The telescope of a surveying instrument tilts between two uprights, on one of these at each side. The same part serves both sides; 5,000 are needed a year. Distances are from the middle of the telescope.

- Telescope: a face at 34 mm with a 20 mm bore and three M3 threads at radius 17.5 mm, in a recess of 45 mm diameter.
- The telescope is already in the fork when this part is fitted, from outside, through a 46 mm bore.
- Ball bearing: 25 × 37 × 7 mm, inner ring from 43 to 50 mm.
- From 60 to 83 mm it carries parts of 24 mm bore: on one side a drive clutch, on the other a slip ring and an encoder circle.
- The slip ring's 2.4 mm lead and its plug, about 10 mm wide, pass inside into the telescope. The ring goes on with the plug attached.
- Load: half of a 1.4 kg telescope, and 0.5 N m of drive torque.
- Damp air, −20 to 50 °C.

Fitting from outside sets the shape: every diameter must pass 46 mm, and the steps fall toward the outer end. I turn it from 303 stainless bar, which needs no coating on the seats.

A 19.98 mm spigot, 4 mm long, centres it in the telescope. A 44 mm flange, 3 mm thick, takes three screws; 0.5 N m at 17.5 mm is only 29 N shared by them.

A 28 mm shoulder stops the bearing at 43 mm. Its seat is 25.01 mm, a light press. At 60 mm the shaft steps to 23.98 mm, which locates the clutch or the slip ring. Both seats are cut in one holding, so the circle runs true to the bearing.

The bore is 15 mm, enough for the plug, and leaves a 4.5 mm wall. A 3.4 mm slot, open at the outer end, lets the slip ring slide on with its lead already inside.

The model, in OpenSCAD:

```openscad
// Trunnion.

$fn = 96;

SEAT_X = 46;
SHAFT_D = 24;
SLIP_RING_Z = 14;
TRUNNION_X = 34;
TRUNNION_SCREW_R = 17.5;
TRUNNION_TURNS = [90, 210, 330];
BEARING_X = 43;

TRUNNION_STEP = SEAT_X + SLIP_RING_Z;
LOOM_SLOT_W = 3.4;
LOOM_SLOT_Z = TRUNNION_STEP - 5.5;  // open at its end, so that the slip ring goes on with its lead and plug in the bore

BORE_R = 15 / 2;
SPIGOT_R = 19.98 / 2;
FLANGE_R = 44 / 2;
SHOULDER_R = 28 / 2;
BEARING_R = 25.01 / 2;
SHAFT_R = (SHAFT_D - 0.02) / 2;
BOTTOM = TRUNNION_X - 4;
FLANGE_TOP = TRUNNION_X + 3;
TOP = TRUNNION_STEP + 23;
CHAMFER = 0.5;
FLANGE_CHAMFER = 0.3;
eps = 0.5;

module body() {
    rotate_extrude()
        polygon([
            [BORE_R, BOTTOM + CHAMFER],
            [BORE_R + CHAMFER, BOTTOM],
            [SPIGOT_R - CHAMFER, BOTTOM],
            [SPIGOT_R, BOTTOM + CHAMFER],
            [SPIGOT_R, TRUNNION_X],
            [FLANGE_R - FLANGE_CHAMFER, TRUNNION_X],
            [FLANGE_R, TRUNNION_X + FLANGE_CHAMFER],
            [FLANGE_R, FLANGE_TOP - FLANGE_CHAMFER],
            [FLANGE_R - FLANGE_CHAMFER, FLANGE_TOP],
            [SHOULDER_R, FLANGE_TOP],
            [SHOULDER_R, BEARING_X],
            [BEARING_R, BEARING_X],
            [BEARING_R, TRUNNION_STEP],
            [SHAFT_R, TRUNNION_STEP],
            [SHAFT_R, TOP - CHAMFER],
            [SHAFT_R - CHAMFER, TOP],
            [BORE_R + CHAMFER, TOP],
            [BORE_R, TOP - CHAMFER]
        ]);
}

// Through the -y wall only, from its round lower end up past the top
module loom_slot() {
    translate([0, -7, LOOM_SLOT_Z])
        rotate([90, 0, 0])
            linear_extrude(6)
                hull()
                    for (z = [LOOM_SLOT_W / 2, 40 - LOOM_SLOT_W / 2])
                        translate([0, z]) circle(d = LOOM_SLOT_W);
}

module screw_holes() {
    for (a = TRUNNION_TURNS)
        rotate([0, 0, a])
            translate([TRUNNION_SCREW_R, 0, TRUNNION_X - eps])
                cylinder(d = 3.4, h = 4 + eps);
}

difference() {
    body();
    loom_slot();
    screw_holes();
}
```
